- Closes the end of a shuttle's housing and carries its cover, which spans 881 mm between two such ends.
- Datum: middle of the bed's underside.
- Bed: aluminium profile, 130 mm wide, walls 44 mm high; M3 threads in its end at x ±57, z 5 and x ±61.5, z 39.5.
- Cover: a shallow arch, top at z 70.5 in the middle, falling to z 61.5 at x ±54; M3 threads in its end at x ±42, z 62.5. Nothing else holds it.
- A carriage plate passes over the end, underside at z 76.
- The operator sees and touches it, and may lean on the cover with 100 N.
- Four in each machine, 240 a year.

The cover hangs on its two end plates alone, so each is a solid piece: 12 mm of 6061, milled in two set-ups.

Its outline follows bed and cover and stands slightly outside them, which hides the sawn edges and small errors of length or fit. It comes closest to the cover at x ±25, where it stands 0.67 mm above it. With a crown 0.5 mm lower that would be 0.17 mm, and the screws' 0.2 mm of play in their holes could lift the cover's edge past it. The shoulders are rounded at 10 and 14 mm. A 200 mm radius over the crown brings the top down to z 72.2, so the carriage plate clears it by 3.8 mm.

Six M3 screws hold it, four in the bed and two in the cover. A hand near one end loads the cover's pair with 100 N, or 50 N a screw. The heads lie in 3.5 mm deep counterbores, flush enough not to catch a sleeve.

CAD program (CadQuery, mm):

```python
"""End plate."""

import cadquery as cq

SIDES = (-1, 1)
CLEAR = {3: 3.4, 4: 4.5, 5: 5.5, 6: 6.6, 8: 9, 10: 11}
COUNTERBORE = {3: 6.2, 4: 7.6, 5: 9.5, 6: 11, 8: 14.5}
SHUTTLE_HALF = 65
END_T = 12
END_SHAPE = (45, 53, 66.5, 72.5)  # shoulder height, crown half width, its height, top
END_BED_SCREWS, END_COVER_SCREWS = [(57, 5), (61.5, 39.5)], [(42, 62.5)]


def symmetric(half):
    """The corners of a shape from those on its +u side."""
    return half + [(-c[0], *c[1:]) for c in reversed(half) if c[0]]


def both_sides(spots):
    return [(s * x, z) for x, z in spots for s in SIDES]


def make_end_plate():
    """Its inner face is y = 0."""
    shoulder, crown, eave, top = END_SHAPE
    corners = symmetric([(SHUTTLE_HALF + 1, 0, 0), (SHUTTLE_HALF + 1, shoulder, 10), (crown, eave + 1, 14), (0, top + 1, 200)])
    plate = cq.Workplane("XZ").polyline([c[:2] for c in corners]).close().extrude(END_T)
    for x, z, radius in corners:
        if radius:
            plate = plate.edges(cq.selectors.NearestToPointSelector((x, -END_T / 2, z))).fillet(radius)

    return (
        plate.copyWorkplane(cq.Workplane("XZ", origin=(0, -END_T, 0)))
        .pushPoints(both_sides(END_BED_SCREWS + END_COVER_SCREWS))
        .cboreHole(CLEAR[3], COUNTERBORE[3], 3.5)
    )


result = make_end_plate()
```
